A toothed belt drives the hollow input shaft of a strain wave reducer in a robot's main joints. Design the driven wheel. The datum is the shaft's end face, positive away from the reducer.

- Belt: HTD 5M, 15 mm wide, lying from −8.6 to +6.4 mm. The motor's wheel has 24 teeth, and the speed ratio is 1.5.
- Shaft: 38 mm outside, 25 mm bore, four M3 threads on a 33 mm circle in its end.
- The reducer's housing ends at −18 mm.
- A fixed cable sleeve, 24 mm across, passes through the middle.
- The motor's wheel keeps the belt from leaving on the side away from the reducer.
- Torque: 2.1 N m at peak, at up to 3,000 rpm.
- Two in each robot, 200 a year.

A ratio of 1.5 from 24 teeth gives 36, so the wheel is 56.16 mm over its teeth. At 2.1 N m the belt pulls with only 2.1 / 0.028 = 75 N, and aluminium is ample. I turn it from 6061 bar and mill the teeth, with grooves of 3.2 mm diameter and tips rounded to 0.5 mm.

The belt lies mostly behind the shaft's end, so the wheel reaches back over the shaft. A 38 mm bore, 10.5 mm deep, centres it. A 4 mm web rests on the end face and takes four M3 screws. The web's 25 mm hole clears the sleeve by 0.5 mm all round, and a 40 mm pocket gives the screw heads room.

The toothed face is 15.8 mm wide, which leaves the belt 0.4 mm of play on each side. One rim, 62 mm across, stands on the reducer's side. The other side stays open, so the belt slips on from there.

CAD program (CadQuery, mm):

```python
"""Reducer pulley."""

import math
import cadquery as cq

INPUT_D, INPUT_BORE = 38, 25
INPUT_CIRCLE, INPUT_HOLES, CLEARANCE_D = 33, 4, 3.4
LARGE_TEETH, PITCH = 36, 5
WIDE_BELT = 15
GROOVE_D, GROOVE_DEPTH, TIP_R = 3.2, 2.15, 0.5  # the HTD 5M groove of ISO 13050
RIM, BELT_PLAY = 1.5, 0.4
WIDE_FACE = WIDE_BELT + 2 * BELT_PLAY
LARGE_RIM_D = 62
PULLEY_WEB, PULLEY_POCKET = 4, 40
REDUCER_INPUT_END = 68
REDUCER_PULLEY_Z = 57.5
REDUCER_PULLEY_SEAT = REDUCER_INPUT_END - REDUCER_PULLEY_Z
EDGE = 0.3


def pulley_d(teeth):
    return round(teeth * PITCH / math.pi - 1.14, 2)


def reducer_pulley_profile():
    """Half section as (radius, z); z = 0 is the rim's underside, and the input shaft ends at the seat."""
    rim, shaft, bore, pocket = LARGE_RIM_D / 2, INPUT_D / 2, INPUT_BORE / 2, PULLEY_POCKET / 2
    seat, web, top = REDUCER_PULLEY_SEAT, REDUCER_PULLEY_SEAT + PULLEY_WEB, RIM + WIDE_FACE
    return [
        (shaft + EDGE, 0),
        (rim - EDGE, 0),
        (rim, EDGE),
        (rim, top - EDGE),
        (rim - EDGE, top),
        (pocket + EDGE, top),
        (pocket, top - EDGE),
        (pocket, web),
        (bore + EDGE, web),
        (bore, web - EDGE),
        (bore, seat + EDGE),
        (bore + EDGE, seat),
        (shaft, seat),
        (shaft, EDGE),
    ]


def toothed_outline(teeth):
    """Points of the outline's arcs: ends and midpoints by turns, back to the first end."""
    radius, groove_r = pulley_d(teeth) / 2, GROOVE_D / 2
    groove_x = radius - GROOVE_DEPTH + groove_r

    # the tip's rounding touches both the outer circle and the groove
    reach = radius - TIP_R
    angle = math.acos((reach**2 + groove_x**2 - (groove_r + TIP_R) ** 2) / (2 * reach * groove_x))
    groove = cq.Vector(groove_x, 0)
    centre = cq.Vector(reach * math.cos(angle), reach * math.sin(angle))
    outward, inward = centre.normalized(), (groove - centre).normalized()
    land = outward * radius
    rounding = centre + (outward + inward).normalized() * TIP_R
    flank = centre + inward * TIP_R

    half = math.pi / teeth
    tooth = [
        (land.x, -land.y),
        (rounding.x, -rounding.y),
        (flank.x, -flank.y),
        (groove_x - groove_r, 0),
        (flank.x, flank.y),
        (rounding.x, rounding.y),
        (land.x, land.y),
        (radius * math.cos(half), radius * math.sin(half)),
    ]
    points = []
    for k in range(teeth):
        c, s = math.cos(2 * half * k), math.sin(2 * half * k)
        points += [(x * c - y * s, x * s + y * c) for x, y in tooth]
    return points + points[:1]


def cut_teeth(blank, teeth, face):
    """Cuts a pulley's blank above its rim down to the teeth."""
    points = toothed_outline(teeth)
    waste = cq.Workplane("XY", origin=(0, 0, RIM)).circle(LARGE_RIM_D / 2 + 1).moveTo(*points[0])
    for middle, end in zip(points[1::2], points[2::2]):
        waste = waste.threePointArc(middle, end)
    return blank.cut(waste.close().extrude(face))


def make_reducer_pulley():
    blank = cq.Workplane("XZ").polyline(reducer_pulley_profile()).close().revolve(360, (0, 0), (0, 1))
    pulley = cut_teeth(blank, LARGE_TEETH, WIDE_FACE)
    holes = (
        cq.Workplane("XY", origin=(0, 0, REDUCER_PULLEY_SEAT))
        .polarArray(INPUT_CIRCLE / 2, 0, 360, INPUT_HOLES)
        .circle(CLEARANCE_D / 2)
        .extrude(PULLEY_WEB)
    )
    return pulley.cut(holes)


result = make_reducer_pulley()
```
